A rocker at a robot's elbow links two levelling rods. It swings on this axle, which stands out from the arm's head. Datum: the head's face.

- Head: a 106 mm bore, 6 mm deep, and six M8 threads on a 126 mm circle.
- Bearings: two 32006 X (30 x 55 x 17 mm), with a 6 mm spacer. The first cone starts at 22 mm. Its shoulder may be 35 mm wide at most, with 3 mm free for the cage.
- Lip seal 40 x 50 x 5 mm, from 14 to 19 mm.
- The cones are clamped by an end washer and an M8 screw.
- The rocker's hub, 40 mm in radius, starts at 12 mm; its bars start at 20 mm.
- If the forearm overruns, the rods pull with up to about 24 kN, in a plane 20 mm behind the datum.
- Hosed down. 300 needed yearly.

The overrun sets the material. The bearings stand face to face, with their load centres about 35 and 49 mm out. The moment grows outward from the head and peaks in the 30 mm journal at the first of these, at 24 kN x 55 mm = 1,320 N m. That gives 498 MPa, under the roughly 550 MPa at which 42CrMo4 bar of this size yields. The bar is bought hardened and tempered, then turned; journal and seal track are ground. Such a blow puts 24 kN x 69 mm / 14 mm = 118 kN on the first bearing and 94 kN on the second, far over their static rating of about 45 kN. That dents the races, so both bearings must be changed after it.

A 144 mm flange, 10 mm thick, leaves 2 mm to the rocker's hub. A 105.9 mm pilot, 5 mm long, takes the side force, so the six screws work in tension only. Their 8 mm heads end at 18 mm, 2 mm below the bars.

From the flange the axle steps down: 40 mm for the seal, 35 mm for the last 3 mm before the cone, to clear the cage, then 30 mm. The journal ends 0.5 mm short of the outer cone, so the washer clamps the cones and not the axle.

The part in build123d (millimetres):

```python
"""Rocker axle."""

import math
from collections import namedtuple
from typing import NamedTuple
from build123d import *

def sizes(**named):
    return namedtuple("Sizes", named)(**named)


LINK = 728  # lower arm, forearm and both rods, pivot to pivot
STOCK = 3
LEAD = 0.5  # lead-in chamfer
SLIP = 0.1
PITCH = {3: 0.5, 4: 0.7, 5: 0.8, 6: 1, 8: 1.25, 10: 1.5, 12: 1.75, 16: 1.5}  # M16 is a fine thread
TAP_DRILL = {3: 2.5, 4: 3.3, 5: 4.2, 6: 5, 8: 6.8, 10: 8.5, 12: 10.2, 16: 14.5}
CLEARANCE = {3: 3.4, 4: 4.5, 5: 5.5, 6: 6.6, 8: 9, 10: 11, 12: 13.5, 16: 18}
COUNTERBORE = {4: 8, 5: 10, 6: 11, 8: 15, 10: 18, 12: 20, 16: 34}
DRILL_POINT = 140
J3_GEAR = sizes(
    ratio=141, spigot=sizes(diameter=130, length=30), flange=sizes(diameter=159, thick=16, grip=16), nose=25,
    carrier=sizes(diameter=106, face=31, bore=22), case_bolts=sizes(thread=6, circle=145, count=16), dowel=sizes(diameter=8, radius=25),
    output_bolts=sizes(thread=10, circle=82, angles=(-27, 0, 27)), crank=sizes(radius=33, journal=15), sun=20,  # inside
)
ROCKER_PIVOT = sizes(
    bearing=sizes(bore=30, outside=55, wide=17, cup=13), abutment=sizes(shoulder=35, bore=48, cage=3),  # 32006 X
    seal=sizes(shaft=40, outside=50, wide=5), cap=sizes(diameter=78, thick=6, thread=4, circle=67, screws=6),
)
LIP = 2
SPACER = 6
PIN_SCREW = 8
PIVOT_GAP = 4
ARM_HEAD = sizes(near=73, floor=95, far=134)
ROCKER_HUB = sizes(radius=40, near=146)
AXLE_FLANGE = sizes(diameter=144, thick=10, circle=126, pilot=5)


def polar(radius, angle, about=(0, 0)):
    return about[0] + radius * math.cos(math.radians(angle)), about[1] + radius * math.sin(math.radians(angle))


def circle(diameter, count, start=0):
    return tuple(polar(diameter / 2, start + 360 * k / count) for k in range(count))


def up(z, x=0, y=0):
    return Plane((x, y, z), (1, 0, 0), (0, 0, 1))


def outline(points, plane=Plane.XY, radius=0):
    """A polygon; a corner's third number, or else radius, rounds it."""
    with BuildSketch(plane) as sketch:
        with BuildLine():
            radii = [p[2] if len(p) > 2 else radius for p in points]
            if any(radii):
                FilletPolyline([p[:2] for p in points], radius=radii, close=True)
            else:
                Polyline([p[:2] for p in points], close=True)
        make_face()
    face = sketch.sketch.face()
    return face if face.normal_at().dot(plane.z_dir) > 0 else -face


def rim(points):
    """A half section with its corners chamfered by their third number."""
    out = []
    for before, corner, after in zip([points[-1], *points], points, [*points[1:], points[0]]):
        at = Vector(corner[:2])
        out += [tuple(at + (Vector(other[:2]) - at).normalized() * corner[2])[:2] for other in (before, after)] if len(corner) > 2 else [corner]
    return out


def turned(points):
    """A half section of (radius, z) points, revolved about Z."""
    with BuildPart() as part:
        revolve(outline(points, Plane.XZ), Axis.Z)
    return part.part


def put(shape, *places, mode=Mode.ADD):
    with Locations(*places):
        add(shape, mode=mode)


def point(diameter):
    return diameter / 2 / math.tan(math.radians(DRILL_POINT / 2))


class Faced(NamedTuple):
    """A face milled in a circle."""

    plane: Plane
    radius: float
    rise: float = STOCK + 1

    spots = ((0, 0),)

    def tool(self):
        return Solid.make_cylinder(self.radius, self.rise)


class Tapped(NamedTuple):
    """Tapped holes, drilled three pitches past the thread, or on to the depth of a port."""

    plane: Plane
    spots: tuple
    thread: int
    depth: float
    port: float = 0

    @property
    def drilled(self):
        return self.port or self.depth + 3 * PITCH[self.thread]

    def tool(self):
        major, core = self.thread / 2, TAP_DRILL[self.thread] / 2
        return turned([(0, 1), (major, 1), (major, -self.depth), (core, -self.depth), (core, -self.drilled), (0, -self.drilled - point(2 * core))])


class Drilled(NamedTuple):
    """Plain holes, with a counterbore or spot face (diameter, height) that stands on the plane."""

    plane: Plane
    spots: tuple
    diameter: float
    depth: float
    sunk: tuple = ()
    reamed: bool = False
    through: bool = True
    lead: float = 0

    def tool(self):
        r = self.diameter / 2
        mouth = [(0, self.sunk[1]), (self.sunk[0] / 2, self.sunk[1]), (self.sunk[0] / 2, 0), (r, 0)] if self.sunk else [(0, 1), (r, 1)]
        if self.lead:
            mouth = [(0, 1), (r + self.lead + 1, 1), (r, -self.lead)]
        if self.through:
            return turned([*mouth, (r, -self.depth), (0, -self.depth)])
        pilot = r - 0.1  # a blind reamed hole ends in its drill's hole
        return turned([*mouth, (r, -self.depth), (pilot, -self.depth), (pilot, -self.depth - 1), (0, -self.depth - 1 - point(2 * pilot))])


def cleared(plane, spots, thread, depth, sunk=0):
    return Drilled(plane, spots, CLEARANCE[thread], depth, (COUNTERBORE[thread], sunk) if sunk else ())


def places(feature, lift=0):
    """Where each of a feature's holes lies, lift above its plane."""
    return [feature.plane.location * Pos(x, y, lift) for x, y in feature.spots]


def machine(*features):
    for feature in features:
        put(feature.tool(), *places(feature), mode=Mode.SUBTRACT)


def seal_room(pivot):
    """From the hub's open face to the first bearing."""
    return LIP + pivot.seal.wide + pivot.abutment.cage


ARM_HEAD_FAR = Faced(up(ARM_HEAD.far, LINK), AXLE_FLANGE.diameter / 2 + 3, 12)
ARM_AXLE = Tapped(ARM_HEAD_FAR.plane, circle(AXLE_FLANGE.circle, 6, 30), 8, 17)


def collar_length(pivot):
    return PIVOT_GAP + seal_room(pivot)


def journal(pivot, start=0):
    """From the end of the seal's track: the shoulder that clears the cage, and the bearings' journal."""
    track, (shoulder, _, cage), bore = pivot.seal.shaft / 2, pivot.abutment, pivot.bearing.bore / 2
    face, end = start + collar_length(pivot), start + journal_end(pivot)
    return [(track, face - cage, LEAD), (shoulder / 2, face - cage), (shoulder / 2, face), (bore, face), (bore, end, LEAD), (0, end)]


def journal_end(pivot):
    """Half a millimetre short of the outer cone's face, so that the end washer clamps the cones."""
    return collar_length(pivot) + 2 * pivot.bearing.wide + SPACER - 0.5


AXLE_START = ROCKER_HUB.near - PIVOT_GAP - ARM_HEAD.far
AXLE_PILOT = (J3_GEAR.carrier.diameter - SLIP) / 2
AXLE_END = AXLE_START + journal_end(ROCKER_PIVOT)
AXLE_SECTION = rim([(0, -AXLE_FLANGE.pilot), (AXLE_PILOT, -AXLE_FLANGE.pilot, LEAD), (AXLE_PILOT, 0),
                    (AXLE_FLANGE.diameter / 2, 0), (AXLE_FLANGE.diameter / 2, AXLE_FLANGE.thick, 1),
                    (ROCKER_PIVOT.seal.shaft / 2, AXLE_FLANGE.thick), *journal(ROCKER_PIVOT, AXLE_START)])
AXLE_THREAD = Tapped(up(AXLE_END), ((0, 0),), PIN_SCREW, 16)
AXLE_BOLTS = cleared(up(AXLE_FLANGE.thick), ARM_AXLE.spots, ARM_AXLE.thread, AXLE_FLANGE.thick)


def revolved(section, *features):
    with BuildPart() as part:
        revolve(outline(section, Plane.XZ), Axis.Z)
        machine(*features)
    return part.part


result = revolved(AXLE_SECTION, AXLE_THREAD, AXLE_BOLTS)
```
